Five plug-in points in a row, joined electrically: that is the job of this contact, which sits in the plastic circuit board of a school robot. We need 66,000 a year.

It goes into a slot from below and rests on a film that closes the slot. From that film up, the slot is 5.6 mm deep. It is 1.94 mm wide at the bottom, narrowing to 1.84 mm at the roof, and 13.4 mm long. Five square holes of 0.8 mm open through the roof, on the slot's centre line at 2.54 mm pitch, the third in the middle.

Round leads of 0.4 to 0.7 mm and square pins of 0.64 mm are pushed in by hand, again and again, and reach down to 1.5 mm above the film. Each must be gripped on its own, whatever is in the next hole. The current stays under 0.3 A. Dry classroom air.

The contact has to spring back after many pluggings and cost little at 66,000 a year, so I fold it from 0.25 mm phosphor bronze in a progressive die. Tumbling rounds the lips and nickel keeps them clean.

It is a U, 1.8 mm wide and 12.8 mm long, a slip fit, because walls that squeezed it would shut the lips. The inner bend radius is 0.5 mm, twice the thickness.

Both sides lean in by 8 degrees to a gap of 0.22 mm, so even a 0.4 mm lead is gripped. Above that the lips flare by 40 degrees to a mouth of 0.89 mm, wider than the hole, so that a lead starts between them. The top stays about 0.2 mm under the roof.

Four slits, 0.6 mm wide and ending 1.2 mm above the film, part each side into five fingers that spring separately. A pin moves each finger by (0.64 - 0.22) / 2 = 0.21 mm. I estimate 2 N on a pin and 1.3 N on a 0.5 mm lead, to be tested.

The model, in CadQuery:

```python
"""Contact strip."""

import math
import cadquery as cq

PITCH = 2.54
COLUMNS = 5
BOARD_H = 8
STRIP_T, STRIP_BEND, STRIP_W, STRIP_L = 0.25, 0.5, 1.8, 12.8  # a slip fit: the slot's walls must not squeeze the U shut
FINGER_L, FINGER_LEAN, LIP_L, LIP_FLARE = 3.8, 8, 0.25, 40  # the lips' mouth is 0.89, wider than the throat
SLIT_W, SLIT_FOOT = 0.6, 1.2  # the fingers close to 0.22 when free; each presses a lead with about 1.3 N, a pin with 2 N


def polar(centre, distance, angle):
    """The point at a distance from centre, in the direction of angle (degrees)."""
    a = math.radians(angle)
    return (centre[0] + distance * math.cos(a), centre[1] + distance * math.sin(a))


inner, outer = STRIP_BEND, STRIP_BEND + STRIP_T  # the two faces of each bend
root = (STRIP_W / 2 - outer, outer)
pinch = polar(polar(root, inner + outer, FINGER_LEAN), FINGER_L, 90 + FINGER_LEAN)

root_mid = (FINGER_LEAN - 90) / 2
pinch_start, pinch_end = 180 + FINGER_LEAN, 180 - LIP_FLARE
pinch_mid = (pinch_start + pinch_end) / 2
lip_inner, lip_outer = polar(pinch, inner, pinch_end), polar(pinch, outer, pinch_end)

# half of the U, from the middle of its floor to the lip and back
strip = (
    cq.Workplane("XZ")
    .moveTo(0, 0)
    .lineTo(root[0], 0)
    .threePointArc(polar(root, outer, root_mid), polar(root, outer, FINGER_LEAN))
    .lineTo(*polar(pinch, inner, pinch_start))
    .threePointArc(polar(pinch, inner, pinch_mid), lip_inner)
    .lineTo(*polar(lip_inner, LIP_L, 90 - LIP_FLARE))
    .lineTo(*polar(lip_outer, LIP_L, 90 - LIP_FLARE))
    .lineTo(*lip_outer)
    .threePointArc(polar(pinch, outer, pinch_mid), polar(pinch, outer, pinch_start))
    .lineTo(*polar(root, inner, FINGER_LEAN))
    .threePointArc(polar(root, inner, root_mid), (root[0], STRIP_T))
    .lineTo(0, STRIP_T)
    .close()
    .extrude(STRIP_L / 2, both=True)
    .mirror("YZ", union=True)
)

# slits between the fingers
slits = (
    cq.Workplane("YZ", origin=(0, 0, SLIT_FOOT + BOARD_H / 2))
    .rarray(PITCH, 1, COLUMNS - 1, 1)
    .slot2D(BOARD_H, SLIT_W, 90)
    .extrude(STRIP_W, both=True)
)

result = strip.cut(slits)
```
